- Joins a probe needle's thin coaxial shaft to the instrument's lead, at the end of a hand-set arm. It continues the screen and encloses the signal's solder joint.
- Datum: rear face of the arm's nylon cross bar, 7 mm thick, with a 6.5 mm hole. The holder rolls in this hole by hand and stays by friction, though nylon creeps.
- Shaft, on the hole's axis: copper tube, 2.4 mm across, from 7.5 to 120 mm ahead of the datum; about 3 g with the line inside it.
- Line inside it: the 1.78 mm jacket ends 2 mm behind the datum, the 0.455 mm conductor 5.5 mm behind.
- Lead's ferrule, from the side, 5 mm behind: 3.55 mm spigot, 1.2 mm long; its 5 mm shoulder sits 3.3 mm off the axis.
- Rear lid, fitted after soldering: 5.02 mm across, 1.5 mm thick, outer face 9 mm behind.
- Room air, isopropanol wipes.
- 300 a year.

This piece is screen, pivot and solder chamber in one. I turn it from brass C360, which cuts and solders easily, then mill the flats and nickel plate it.

The 6.35 mm shank turns in the 6.5 mm hole. Its length is 7 mm of bar + 0.4 mm of curved spring washer + 1.8 mm of 1/4-36 nut = 9.2 mm. The washer takes up the nylon's creep. The nose is 5.4 mm across, so the nut slips over it.

A 2.45 mm bore, 20 mm deep, leaves the tube 0.05 mm for solder and ends at a shoulder that sets its depth.

The 4 mm cavity opens to the rear for the soldering iron; the lid presses into a 5 mm seat. The head has two flats, 6.6 mm apart. One seats the ferrule around its 3.6 mm port. Shallow grooves cross the head's round sides; its end is square, clear of the ferrule, and is held there while the nut is tightened.

The part in OpenSCAD (millimetres):

```openscad
// Holder.

$fn = 96;

HEAD_D = 9.2;
HEAD_AF = 6.6;
HEAD_L = 9;
SHOULDER_T = 1;
SQUARE_L = 1.5;
RIB_PITCH = 1.6;
RIB_GAP = 0.6;
RIB_DEPTH = 0.4;
RIBS = 4;
SHANK_D = 6.35;
SHANK_L = 9.2;
SHANK_LEAD = 0.5;
NOSE_D = 5.4;
NOSE_L = 27.5;
NOSE_TIP_D = 3.4;
NOSE_TAPER = 1.5;
BEAD_D = 4.8;
BEAD_L = 3;
HOLDER_BORE = 2.45;
HOLDER_DEPTH = 20;
COAX_BORE = 2;
CAVITY_D = 4;
CAVITY_Z = 2;
LID_D = 5;
LID_T = 1.5;
PORT_D = 3.6;
PORT_Z = 5;
eps = 0.01;

// A hole down along -z from its mouth at the origin.
module drill(d, depth) {
    translate([0, 0, -depth])
        cylinder(d = d, h = depth + eps);
}

module rib_groove() {
    difference() {
        cylinder(d = HEAD_D + 2 * eps, h = RIB_GAP);
        translate([0, 0, -eps])
            cylinder(d = HEAD_D - 2 * RIB_DEPTH, h = RIB_GAP + 2 * eps);
    }
}

// Cuts flats around the head, from z = 0 up.
module flats(count) {
    for (i = [0 : count - 1])
        rotate([0, 0, i * 360 / count])
            translate([HEAD_AF / 2, -HEAD_D / 2, 0])
                cube([HEAD_D, HEAD_D, HEAD_L]);
}

module holder() {
    difference() {
        rotate_extrude()
            polygon([
                [0, -NOSE_L],
                [NOSE_TIP_D / 2, -NOSE_L],
                [BEAD_D / 2, NOSE_TAPER - NOSE_L],
                [BEAD_D / 2, BEAD_L - NOSE_L],
                [NOSE_D / 2, BEAD_L - NOSE_L],
                [NOSE_D / 2, -SHANK_L - SHANK_LEAD],
                [SHANK_D / 2, -SHANK_L],
                [SHANK_D / 2, 0],
                [HEAD_D / 2, 0],
                [HEAD_D / 2, HEAD_L],
                [0, HEAD_L]
            ]);

        for (k = [0 : RIBS - 1])
            translate([0, 0, SHOULDER_T + k * RIB_PITCH])
                rib_groove();

        translate([0, 0, SHOULDER_T])
            flats(2);
        translate([0, 0, HEAD_L - SQUARE_L])
            flats(4);

        translate([0, 0, HEAD_L])
            drill(COAX_BORE, HEAD_L + NOSE_L + eps);
        translate([0, 0, -NOSE_L])
            rotate([180, 0, 0])
                drill(HOLDER_BORE, HOLDER_DEPTH);
        translate([0, 0, HEAD_L])
            drill(CAVITY_D, HEAD_L - CAVITY_Z);
        translate([0, 0, HEAD_L])
            drill(LID_D, LID_T);
        translate([HEAD_AF / 2, 0, PORT_Z])
            rotate([0, 90, 0])
                drill(PORT_D, HEAD_AF / 2);
    }
}

holder();
```
